A ball-shaped camera head, 44 mm in radius, turns 180 degrees about an upright axis in a hollow yoke split at x = 0. Design the rear half; 60,000 a year. From the head's centre, x rearward and z up, the arm's end face lies at y −56, with 2.9 mm screws at x 16, z ±35, a cable slot at x 9, z −22, and a gate scar at x 5, z 0. The upper pivot is a 10 mm square, z 44.6 to 47.4, with a 15 mm flange above. The lower is an 18 mm bush down to z −50, with a 22 mm flange above z −45. The front half takes 2.2 mm screws at (y,z) (−14,47.3), (−47,14.5), (8,−58). A lug on the head, 4.7 to 6.8 mm behind the axis and down to z −54, must be stopped at this end of its swing. A 10 kg cat may stand on it.

The cat decides how this half meets the arm. Its 98 N acts 56 mm out, and over the 70 mm between the arm's screws that is 98 x 56 / 70 = 78 N of pull. Both screws therefore go into this half, in bosses that run into its rear wall.

The yoke is a half ring from 45 to 53.5 mm radius, so the head turns with 1 mm to spare. It is hollow, with 2 mm ABS walls, because the cable runs inside. Each pivot is caught in half-seats when the yoke is closed, the square one without rotation, and needs no fastener of its own.

Three screws enter from behind through deep tubes, so none shows from the front. A small rib behind the lower pivot overlaps the lug by 2 mm and stops the pan at this end. Notches in the end face pass the cable and clear the gate scar.

CAD program (build123d, mm):

```python
"""Yoke rear."""

from functools import cache
from math import radians, tan
from build123d import *

THIN_WALL = 2
DRAFT, LEAST_DRAFT = 0.7, 0.55
LEAN, LEAST_LEAN = tan(radians(DRAFT)), tan(radians(LEAST_DRAFT))
SHUT_OFF = 3.5  # the lean of an edge along which a mould's halves shut on each other
GATE_RELIEF = 0.7  # in a face that lies against a gate, for its vestige
DOWN = (0, 0, -1)
AFT = (1, 0, 0)
LEFT = (0, 1, 0)
SIDES = (1, -1)
SIDE_VIEW, END_VIEW = Plane.XZ, Plane.YZ  # sketches in (x, z), drawn toward -Y; sketches in (y, z), drawn toward +X
SMALL = (2.9, 2.3, 3.3, 6)
TINY = (2.2, 1.7, 2.5, 4.6)
ARM_END_Y = -156
ARM_GATE_X = (43.8, 49)  # the gates of the arm's cover and of its shell, on the end that the yoke hides
CAMERA_WAY = (9, -22, 6, 10.5)  # x, z from the head's middle, and size of the slot that passes the camera's plug
HEAD_AT = (44, -100, 324.5)
YOKE_R, YOKE_HALF, KNOB_R, KNOB_Z, STUB_HALF = (45, 53.5), 23, 17, -65.5, 44
YOKE_SCREWS, STUB_SCREWS = [(-14, 47.3), (-47, 14.5), (8, -58)], [(16, 35), (16, -35)]


def cut(*tools):
    add(list(tools), mode=Mode.SUBTRACT)


def block(x0, x1, y0, y1, z0, z1):
    return Solid.make_box(abs(x1 - x0), abs(y1 - y0), abs(z1 - z0), Plane((min(x0, x1), min(y0, y1), min(z0, z1))))


def rod(at, way, d, length):
    return Solid.make_cylinder(d / 2, length, Plane(at, z_dir=way))


def cone(at, way, d0, d1, length):
    return Solid.make_cone(d0 / 2, d1 / 2, length, Plane(at, z_dir=way))


def peg(tip, way, d, length):
    """A drafted boss, d across at its tip, that grows along way to its root."""
    return cone(tip, way, d, d + 2 * length * LEAN, length)


def pilot(at, way, screw, depth):
    """The cored hole for a thread-forming screw, with its lead-in."""
    d = screw[1] + 0.05
    return cone(at, way, d, d - 2 * depth * LEAST_LEAN, depth).fuse(cone(at, way, d + 0.8, d - 0.2, 0.5))


def outline(points, radii=()):
    """A polygon in XY; radii maps the number of a corner to its fillet."""
    area = sum(a[0] * b[1] - a[1] * b[0] for a, b in zip(points, [*points[1:], points[0]]))
    face = Face(Wire.make_polygon([(*p, 0) for p in (points if area > 0 else points[::-1])]))
    for k, r in dict(radii).items():
        face = face.fillet_2d(r, [face.vertices().sort_by_distance((*points[k], 0))[0]])
    return face


def rounded(x0, x1, y0, y1, r):
    return outline([(x0, y0), (x1, y0), (x1, y1), (x0, y1)], {k: r for k in range(4)} if r > 0 else ())


def prism(face, z0, z1, on=Plane.XY, draft=0.0):
    """A face in XY, laid on a plane and drawn from z0 to z1, narrowing by its draft."""
    body = Solid.extrude(face, (0, 0, z1 - z0))
    if draft:
        walls = [f for f in body.faces() if abs(f.normal_at().Z) < 0.5]
        body = body.draft(walls, Plane((0, 0, 0), z_dir=(0, 0, z1 - z0)), draft)
    return on.offset(z0) * body


def tub(x0, x1, y0, y1, r, z0, z1, inset=0.0, draft=DRAFT, on=Plane.XY):
    """A rounded box that has its sizes, less inset, at z0 and narrows by its draft toward z1."""
    (x0, x1), (y0, y1) = sorted((x0, x1)), sorted((y0, y1))
    if z1 < z0:
        (y0, y1), on, z0, z1 = (-y1, -y0), Plane(on.origin, on.x_dir, -on.z_dir), -z0, -z1
    return prism(rounded(x0 + inset, x1 - inset, y0 + inset, y1 - inset, r and r - inset), z0, z1, on, draft)


def turned(points, axis=Axis.X, angle=360):
    """A profile of (along, radius) turned about X or Z."""
    spots = [(a, 0, -r) if axis == Axis.X else (r, 0, a) for a, r in points]
    return Solid.revolve(Face(Wire.make_polygon(spots)), angle, axis)


def yoke_section(t):
    """Half of the yoke's section, t inside its skin: (along X, from the head's middle)."""
    inner, outer, half = YOKE_R[0] + t, YOKE_R[1] - t, YOKE_HALF - t
    return [(0, inner), (half, inner + 0.4), (half, outer - 3.4 + 0.6 * t), (half - 3 + 0.6 * t, outer - 0.4), (0, outer)]


@cache
def yoke_body(t=0.0):
    """A half ring round the head, its two rounded tips, the knob under the pivot and the stub that meets the arm."""
    half = yoke_section(t)
    whole = half[1:] + [(-a, r) for a, r in half[-2:0:-1]] + half[:1]
    ring = turned(whole, Axis.X, -180)
    plan_of_tip = [(half[0][1] - 1, 0), (half[0][1] - 1, half[1][0]), half[2][::-1], (half[3][1] + 1, half[3][0] - 1), (half[3][1] + 1, 0)]
    tips = [turned([(s * r, a) for r, a in plan_of_tip], Axis.Z, 180) & prism(outline([(a, s * r) for a, r in whole]), 0, -30, SIDE_VIEW) for s in SIDES]
    neck = 3 + 1.2 * t - YOKE_R[1]
    knob = turned([(neck, 0), (neck, KNOB_R + 0.5 - t), (KNOB_Z + 2.3 + 0.4 * t, KNOB_R - t), (KNOB_Z + 0.3 + t, KNOB_R - 2 - 0.4 * t), (KNOB_Z + t, 1), (KNOB_Z + t, 0)], Axis.Z)
    end = ARM_END_Y - HEAD_AT[1] + t
    stub = tub(end, -25, t - STUB_HALF, STUB_HALF - t, 0, 0, YOKE_HALF - t - 0.3, on=END_VIEW, draft=LEAST_DRAFT)
    with BuildPart() as body:
        add([ring, *tips])
        add(knob)
        add(stub.fuse(block(-2.4 + t, 0, end, -25, t - STUB_HALF, STUB_HALF - t)) - rod((-30, 0, 0), AFT, 2 * YOKE_R[0] + 7, 60))
    return body.part


def yoke_seats(grown=0.0):
    """The square for the coupler, and the seat of the bush and its flange."""
    half = 5.05 + grown
    return [block(-half, half, -half, half, 40, YOKE_R[0] + 2.3), rod((0, 0, -40), DOWN, 18.1 + 2 * grown, 11), rod((0, 0, -40), DOWN, 22.4 + 2 * grown, YOKE_R[0] - 40 + grown)]


def gate_relief(side, out=1):
    """A notch in the seam of the stub's end, which clears the gate of the arm's cover (-1) or shell (1)."""
    end, gate = ARM_END_Y - HEAD_AT[1], ARM_GATE_X[side > 0] - HEAD_AT[0]
    deep, past = (THIN_WALL + 1, 2.5) if side > 0 else (GATE_RELIEF + 0.1, -1.4)
    return tub(end - out, end + deep, -3.5, 3.5, 0, -side, gate + past, on=END_VIEW, draft=SHUT_OFF)


def cable_way(out=2):
    """A notch in the end of the yoke's stub, for the camera's cable."""
    end = ARM_END_Y - HEAD_AT[1]
    return tub(end - out, end + 3.5, CAMERA_WAY[1] - 4, CAMERA_WAY[1] + 4, 0, -1, 12.5, on=END_VIEW, draft=SHUT_OFF)


def yoke_half(side):
    """One half of the yoke with the seats of both pivots, the pan stop and the bosses for the screws."""
    with BuildPart() as yoke:
        add(yoke_body() & block(0, side * 40, -80, 80, -80, 80))
        cut(yoke_body(THIN_WALL))
        add(tub(1.4, 3.2, -55, -52, 0, side * (KNOB_R - 1.2), side * 4.6, on=END_VIEW))  # the pan's stop
        for y, z in YOKE_SCREWS:
            add(peg((0, y, z), (side, 0, 0), TINY[3] + (2.2 if side > 0 else 0.8), 25) & yoke_body(0.7))
        cut(*yoke_seats(), gate_relief(side))
    return yoke.part


end = ARM_END_Y - HEAD_AT[1]
with BuildPart() as yoke:
    add(yoke_half(1))
    add([tub(end + 1, end + 10, z - 2.8, z + 2.8, 0, YOKE_HALF - 1, x - 2.8, on=END_VIEW) for x, z in STUB_SCREWS])
    cut(*[pilot((x, end, z), LEFT, SMALL, 11) for x, z in STUB_SCREWS])
    cut(*[cone((2.5, y, z), AFT, 4.5, 4.9, 22) for y, z in YOKE_SCREWS], *[rod((0, y, z), AFT, TINY[2], 3) for y, z in YOKE_SCREWS])
    cut(cable_way())

result = yoke.part
```
